Cover the outer half of a knee motor on a walking exoskeleton, so that clothes and fingers stay off it and its heat still gets out. Heights are above the knee pivot; the rest is from the motor's axis.

- The drive's box is 40 mm wide and 62 mm deep, and ends at 253.
- Above it stand the motor, 55 mm across, to 300, a brake of 54 mm to 330, and an encoder to 340.
- Motor leads run up beside the can and need 4 mm.
- A braided cable, 8.4 mm thick, comes up from below, about 30 mm outward and 21 mm forward.
- From its end a 3.2 mm bundle of sensor wires goes down again to knee and foot, about 23 mm outward and 12 mm forward.
- M3 threads face outward at 192, 20 mm from the axis, and at 294, behind the can's surface.
- A matching inner half meets it on the axis plane.
- Nothing may stand higher than 360: the hip drive passes there.
- Dry indoor use, 80 a year.

A closed dome would trap the motor's heat, and the room is dry, so I cut rows of 3 mm slots through the walls. They are too narrow for a finger.

The shell is 2 mm thick and 34.5 mm in radius. That leaves 5 mm round the can for the leads. It ends at 358 mm, just under the limit. Toward the box it narrows into a cheek that runs out on the box's side.

The cable gets a fin of its own, 43 mm out from the axis and open underneath, so it enters straight from below. Most of its wires go on up beside the can; those of the sensors leave again by the same opening. Two bosses seat the M3 screws on box and can. A third, near the top, joins the halves; elsewhere they keep a small shadow gap that hides any mismatch.

Fin, slots and bosses would need a mould with several slides, for 80 pieces a year. Nylon powder printing makes them in one go, and the PA12 is dyed black.

The model, in CadQuery:

```python
"""Knee outer shroud left."""

import math
import cadquery as cq

CLEAR = 3.4
CAP_HEAD = 5.5  # ISO 4762
BOX_HALF = 20
BOX_DEPTH = 62
BOX_TOP = 253
CAN_D = 55
CAN_H = 45
BELL_PLUG = 8
SHROUD_R, SHROUD_WALL, SHROUD_CROWN, SHROUD_TAPER = 34.5, 2, 20, 0.3
SHROUD_TOP = 358  # the knee's dome passes under the hip's cheek with the thigh at its shortest and turned fully out
SHROUD_CHEEK = ((19, 172), (SHROUD_R, 222, 150))  # it runs out on the sides of the box
VENT_W, VENT_PITCH, VENT_FIRST, VENTS = 3, 8, 262, 8
CHEEK_VENT_FIRST, CHEEK_VENTS, DOME_VENTS = 212, 4, (330, 338)
HOOD_T, HOOD_Z = 6, (178, 256)  # raised cap on the front of the box
FIN_X, FIN_Y, FIN_Z = 43, (-33, -8), 178  # where the harness goes in
FIN_HOLE, FIN_HOLE_D = (34, -21), 12
SHROUD_SCREW_Z, DOME_SCREW = (192, BOX_TOP + CAN_H - BELL_PLUG / 2), 11  # the last lies so far under the dome, and joins the halves


def outline(work, *corners):
    """A closed wire through corners (u, v) or (u, v, radius)."""
    points = [cq.Vector(*c[:2]) for c in corners]
    for k, (corner, p) in enumerate(zip(corners, points)):
        mark = [p]
        if len(corner) == 3:
            back = (points[k - 1] - p).normalized()
            on = (points[(k + 1) % len(points)] - p).normalized()
            half, r = math.acos(back.dot(on)) / 2, corner[2]
            mark = [
                p + back * (r / math.tan(half)),
                p + (back + on).normalized() * (r / math.sin(half) - r),
                p + on * (r / math.tan(half)),
            ]
        work = work.lineTo(mark[0].x, mark[0].y) if k else work.moveTo(mark[0].x, mark[0].y)
        if len(mark) == 3:
            work = work.threePointArc(mark[1], mark[2])
    return work.close()


def turned(*corners):
    """Revolves a half section (r, z) about z."""
    return outline(cq.Workplane("XZ"), *corners).revolve(360, (0, 0, 0), (0, 1, 0))


def vents(plane, along, start, end, u0, u1, rows):
    """Cutters for a column of slots from u0 to u1, each with its low side on a row."""
    return (
        cq.Workplane(plane)
        .workplane(offset=start)
        .pushPoints([((u0 + u1) / 2, z + VENT_W / 2) for z in rows])
        .rect(u1 - u0, VENT_W)
        .extrude(end - start)
        .edges("|" + along)
        .fillet(1.4)
    )


def counterbored(body, x, z, depth, sunk):
    """Seats for ISO 4762 heads."""
    return (
        body.copyWorkplane(cq.Workplane("YZ", origin=(x, 0, z)))
        .pushPoints([(0, 0)])
        .cboreHole(CLEAR, CAP_HEAD + 1, sunk, depth)
    )


top, wall, face, fin = SHROUD_TOP, SHROUD_WALL, BOX_DEPTH / 2, FIN_Z
(tip, low), (_, waist, bow) = SHROUD_CHEEK
gap = 0.2

dome = turned((0, low), *SHROUD_CHEEK, (SHROUD_R - SHROUD_TAPER, top - 2, SHROUD_CROWN), (0, top))
hood = outline(
    cq.Workplane("YZ", origin=(-BOX_HALF - wall, 0, 0)),
    (-(face - 7), HOOD_Z[0]),
    (-(face + HOOD_T), HOOD_Z[0], 2),
    (-(face + HOOD_T), HOOD_Z[1] - 16, 10),
    (-(face + HOOD_T + 3), HOOD_Z[1] - 4, 4),
    (-(face + 1), HOOD_Z[1] + 3),
    (-(face - 7), HOOD_Z[1] + 3),
).extrude(2 * (BOX_HALF + wall))
harness_fin = outline(
    cq.Workplane("XZ", origin=(0, FIN_Y[0], 0)),
    (BOX_HALF, fin),
    (FIN_X, fin, 3),
    (FIN_X - 2, fin + 16, 20),
    (BOX_HALF + 7, HOOD_Z[1] + 2),
    (BOX_HALF, HOOD_Z[1] + 2),
).extrude(FIN_Y[0] - FIN_Y[1])
piece = dome.union(hood).union(harness_fin)

inside = turned(
    (0, low),
    (tip - wall, low),
    (SHROUD_R - wall, waist, bow),
    (SHROUD_R - SHROUD_TAPER - wall, top - 2 - wall, SHROUD_CROWN - wall),
    (0, top - wall),
)
fin_start, fin_end = FIN_Y[0] + wall + 0.5, FIN_Y[1] - wall
fin_inside = outline(
    cq.Workplane("XZ", origin=(0, fin_start, 0)),
    (BOX_HALF - 1, fin + 3),
    (FIN_X - wall - 0.4, fin + 3),
    (FIN_X - 2 - wall, fin + 15.5, 18),
    (BOX_HALF + 5.5, HOOD_Z[1]),
    (BOX_HALF - 1, HOOD_Z[1]),
).extrude(fin_start - fin_end)
box = (
    cq.Workplane("XY", origin=(0, -face - 0.2, low - 1))
    .box(2 * (BOX_HALF + 0.2), 3 * face + 0.2, BOX_TOP + 0.3 - (low - 1), centered=(True, False, False))
)
piece = piece.cut(inside).cut(fin_inside).cut(box)

# the post for the screw that joins the halves
post = (
    cq.Workplane("YZ", origin=(0, 0, top - DOME_SCREW))
    .circle(5)
    .extrude(SHROUD_R)
    .intersect(dome.translate((0, 0, -1)))
)
piece = counterbored(piece.union(post), SHROUD_R, top - DOME_SCREW, SHROUD_R, SHROUD_R - 3)

rows = [VENT_FIRST + k * VENT_PITCH for k in range(VENTS)]
for s in (-1, 1):
    piece = piece.cut(vents("XZ", "Y", s * 6, s * (SHROUD_R + 1), 7, 2 * SHROUD_R, rows))
rows = [CHEEK_VENT_FIRST + k * VENT_PITCH for k in range(CHEEK_VENTS)]
piece = piece.cut(vents("YZ", "X", BOX_HALF, SHROUD_R + 1, -4, 14, rows))
piece = piece.cut(vents("YZ", "X", 0, SHROUD_R, -19, -9, DOME_VENTS))

for z, seat, skin in zip(SHROUD_SCREW_Z, (BOX_HALF, CAN_D / 2), (BOX_HALF + 5.5, SHROUD_R - 1)):
    piece = piece.union(cq.Workplane("YZ", origin=(seat, 0, z)).circle(5).extrude(skin - seat))
    piece = counterbored(piece, seat + 10, z, 10, 7.4)

hole_x, hole_y = FIN_HOLE[0] + 2, FIN_HOLE[1] - FIN_HOLE_D / 2
fin_hole = (
    cq.Workplane("XY", origin=(0, hole_y, fin))
    .box(hole_x, FIN_Y[1] - wall - hole_y, 3, centered=False)
    .edges("|Z")
    .fillet(4)
)
piece = piece.cut(fin_hole)

# the left half, with a spacer round the joining screw
other_half = cq.Workplane("XY", origin=(gap - 100, -100, 0)).box(100, 200, 400, centered=False)
spacer = (
    cq.Workplane("YZ", origin=(0, 0, top - DOME_SCREW))
    .circle(4)
    .circle(CLEAR / 2)
    .extrude(gap)
)
result = piece.cut(other_half).union(spacer)
```
